The boom of a 21-tonne excavator turns on one pin, over 105° of travel, thousands of times a week. Measure from the boom's middle plane. The frame's two bosses reach from 246 to 326 mm on each side, bored to 100 mm and 170 mm outside. Each has a 17.5 mm cross hole, 20 mm from its outer face, for an M16 bolt. Between them the boom turns on two bronze bushes, each from 159 to 237 mm.

With the hydraulics at boost, each side carries 430 kN. The pin must stand still in the frame, and both bushes must be greased from outside through M14 nipples. Dirt and water get everywhere. It has to come out for service. 100 a year.

Bending settles the steel. Each bush's load acts 48 mm inside the boss: 430 kN × 48 mm / 97,900 mm³ = 211 MPa. That, and the rubbing in bronze, calls for 42CrMo4, hardened and ground. I saw it from 110 mm round bar to 652 mm, flush with both bosses, turn, drill and harden it, and grind it to 99.9 mm so that it slides in. Bar of 100 mm would leave only 0.05 mm a side, too little to clean up its skin and the warp from hardening.

One end has a 17.5 mm cross hole, 20 mm in, to match the boss. A bolt there stops both turning and creeping, and the other end stays free.

Each end has an M14 thread and a 12.5 mm grease way, 20 mm off the axis. That offset leaves 5 mm of steel between the way and the cross hole. A 6 mm outlet, 110 mm from the end, opens at 216 mm from the middle, inside the bush. Small chamfers lead the pin in.

The part in build123d (millimetres):

```python
"""Foot pin."""

import math
from build123d import *

UP = (0, 0, 1)
DOWN = (0, 0, -1)
CUT = Mode.SUBTRACT
PIN_PLAY = 0.1
CLEAR = {3: 3.4, 4: 4.5, 5: 5.5, 6: 6.6, 8: 9, 10: 11, 12: 13.5, 16: 17.5, 20: 22, 24: 25}  # clearance holes
FOOT_PIN_D = 100
GREASE_AT, GREASE_DEPTH = (0, 20), 110  # a pin's grease way runs beside its cross bolt
WEB_IN = 246


def run(spots, radii, closed):
    """Lines through the spots, with an arc at each corner that has a radius."""
    corners = []
    for k, (spot, radius) in enumerate(zip(spots, radii)):
        if radius and (closed or 0 < k < len(spots) - 1):
            back, on = (spots[k - 1] - spot).normalized(), (spots[(k + 1) % len(spots)] - spot).normalized()
            half = math.radians(back.get_angle(on)) / 2
            corners.append((spot + back * (radius / math.tan(half)), spot + (back + on).normalized() * (radius / math.sin(half) - radius), spot + on * (radius / math.tan(half))))
        else:
            corners.append((spot,))
    edges = []
    for corner, following in zip(corners, corners[1:] + [corners[0] if closed else None]):
        edges += [Edge.make_three_point_arc(*corner)] if len(corner) == 3 else []
        edges += [Edge.make_line(corner[-1], following[0])] if following and (following[0] - corner[-1]).length > 1e-5 else []
    return edges


def mirrored(half):
    """An outline that is symmetric about v = 0, from its upper half."""
    return half + [(p[0], -p[1], *p[2:]) for p in reversed(half) if p[1]]


def level(along, at):
    """The sketch plane across an axis: (u, v) is (y, z) across X, (x, z) across Y and (x, y) across Z."""
    return {"X": Plane.YZ.offset(at), "Y": Plane.XZ.offset(-at), "Z": Plane.XY.offset(at)}[along]


def sketch(outline, plane=Plane.XY):
    edges = outline if isinstance(outline[0], Edge) else run([Vector(p[:2]) for p in outline], [p[2] if len(p) > 2 else 0 for p in outline], True)
    with BuildSketch(plane) as drawn:
        make_face(edges)
    return drawn.sketch


def discs(spots, diameter, low, high, along="Z", mode=Mode.ADD):
    with BuildSketch(level(along, low)) as rounds:
        with Locations(*[tuple(spot[:2]) for spot in spots]):
            Circle(diameter / 2)
    extrude(rounds.sketch, high - low, dir=[axis == along for axis in "XYZ"], mode=mode)


def disc(diameter, low, high, at=(0, 0), along="Z", mode=Mode.ADD):
    discs([at], diameter, low, high, along, mode)


def spin(profile, mode=Mode.ADD):
    """Revolves a half section (r, z) about the z axis."""
    revolve(sketch(profile, Plane.XZ), Axis.Z, mode=mode)


def holes(places, diameter, depth):
    """A hole under each screw's seat, to a depth from the face that its head bears on."""
    with Locations(*places):
        Cylinder(diameter / 2, depth, align=(Align.CENTER, Align.CENTER, Align.MAX), mode=CUT)


def seats(spots, height, way=UP):
    """Where screws sit: their heads bear at that height along the way that they face, at spots (u, v) across it."""
    plane = level("XYZ"[[abs(c) for c in way].index(1)], height)
    return [Plane(plane.from_local_coords(tuple(spot[:2])), z_dir=way).location for spot in spots]


def nipples(half, ends=(-1, 1)):
    return [seats([GREASE_AT], end * half, UP if end > 0 else DOWN)[0] for end in ends]


d = FOOT_PIN_D
half = WEB_IN + 80
crossed = (1,)
greased = (-1, 1)

r = (d - PIN_PLAY) / 2
with BuildPart() as part:
    spin(mirrored([(0, half), (r - 0.4, half), (r, half - 0.4)]))
    if crossed:
        discs([(0, side * (half - 20)) for side in crossed], CLEAR[16], -d, d, "X", CUT)
    for end in greased:
        holes(nipples(half, [end]), 14, 16)
        holes(nipples(half, [end]), 12.5, GREASE_DEPTH + 10)
        disc(6, GREASE_AT[1], d, (0, end * (half - GREASE_DEPTH)), "Y", CUT)

result = part.part
```
